Two neighbouring files of 3 mm balls make a U-turn at the end of a linear carriage. This piece is the inside of both turns.

- Datum: the piece's centre, on the carriage body's flat end face; y points up.
- Turn centres: x 0, y ±3.44. Each turn's plane leans 22 degrees from the x axis, away from the other turn on the side of the return bores, which lie farther from the rail than the loaded rows.
- Ball path: 3.05 mm radius to the ball's centre. The outer wall belongs to the end cap and allows a 3.3 mm passage.
- Seat in the cap: 3.76 mm wide at each turn, 2.36 mm between them, up to 2.1 mm deep at the turns. The body's end face shuts it.
- Grease arrives from above at x 0, on the body side. It must leave at the middle, on the cap side, where two equal slots lead to the turns.
- Speed 1.5 m/s, no working load, -10 to +70 °C.
- The piece must fit all four places in a carriage: 240,000 a year.

With four places to fill, the shape is made symmetric about its middle, so one moulding serves left, right and both ends. Acetal suits balls sliding past under almost no load.

Each turn is half a spool of 2.1 mm radius. A 3.3 mm round track cuts it down to 1.4 mm at the waist and leaves a rim of about 0.55 mm on each side to steer the ball. The track flares where the ball leaves the return bore, so a small offset makes no step.

A bridge 2.4 mm wide and 1.6 mm high joins the spools and fixes their spacing. Bridge and spools are 0.04 mm wider than the seat, so the guide stays put until the body traps it.

A half-round groove, 1 mm wide, runs the length of the flat back, with a 1 mm square hole in the middle. Grease therefore divides at equal distance from both turns. The flat back is the mould's parting face, except at the two flares: they face the back, so its half of the mould reaches up about 0.3 mm to form them. The gate sits in the groove, where its stub touches neither the seat nor the body.

CAD program (OpenSCAD, mm):

```openscad
// Return guide, drawn in its place on the carriage's right: x from the rail's middle, y up from the body's underside, z from the body's end face into the cap.
// The piece's centre, the brief's datum, is at x = SPOOL_X, y = ROW_MID.

$fn = 96;

BALL_D = 3;
PASSAGE_D = 3.3;
MOUTH_D = 3.5;
ROW_X = 7.25;
ROW_MID = 7.6;
ROW_RISE = 2.3;
TURN_R = 3.05;
LOOP_TILT = 22;
MOUTH_L = 1;
SPOOL_R = 2.1;
SPOOL_L = 3.8;
BRIDGE_W = 2.4;
BRIDGE_H = 1.6;
DUCT_W = 1;
SPOOL_X = ROW_X + TURN_R * cos(LOOP_TILT);
SPOOL_RISE = ROW_RISE + TURN_R * sin(LOOP_TILT);
LEVELS = [1, -1];
eps = 0.01;

// The plane of one ball loop: origin between its two straights, x toward the return bore, y along the rail.
module loop_plane(level) {
    translate([SPOOL_X, ROW_MID + level * SPOOL_RISE, 0])
        rotate([90, 0, level * LOOP_TILT])
            children();
}

module half_spool() {
    linear_extrude(height = SPOOL_L, center = true)
        intersection() {
            circle(r = SPOOL_R);
            translate([-SPOOL_R - 1, 0])
                square([2 * SPOOL_R + 2, SPOOL_R + 1]);
        }
}

// Two half spools and the bridge between them, before the ball tracks are cut.
module guide_blank() {
    for (level = LEVELS)
        loop_plane(level) half_spool();
    translate([SPOOL_X - BRIDGE_W / 2, ROW_MID - SPOOL_RISE, 0])
        cube([BRIDGE_W, 2 * SPOOL_RISE, BRIDGE_H]);
}

module ball_turn() {
    rotate_extrude()
        translate([TURN_R, 0])
            circle(d = PASSAGE_D);
}

// Cap and guide are flared where a ball comes out of a return bore.
module turn_mouth() {
    flare = (MOUTH_D - BALL_D) / 2 / MOUTH_L;
    translate([TURN_R, 0, 0])
        rotate([-90, 0, 0])
            translate([0, 0, -eps])
                cylinder(h = MOUTH_L + eps, r1 = MOUTH_D / 2 + eps * flare, r2 = BALL_D / 2);
}

// Grease runs down the guide's back, and through a hole in its middle.
module guide_ducts() {
    translate([SPOOL_X, ROW_MID, 0]) {
        rotate([90, 0, 0])
            cylinder(h = 2 * ROW_MID, d = DUCT_W, center = true);
        cube([DUCT_W, DUCT_W, 2 * BRIDGE_H + 2 * eps], center = true);
    }
}

difference() {
    guide_blank();
    for (level = LEVELS)
        loop_plane(level) {
            ball_turn();
            turn_mouth();
        }
    guide_ducts();
}
```
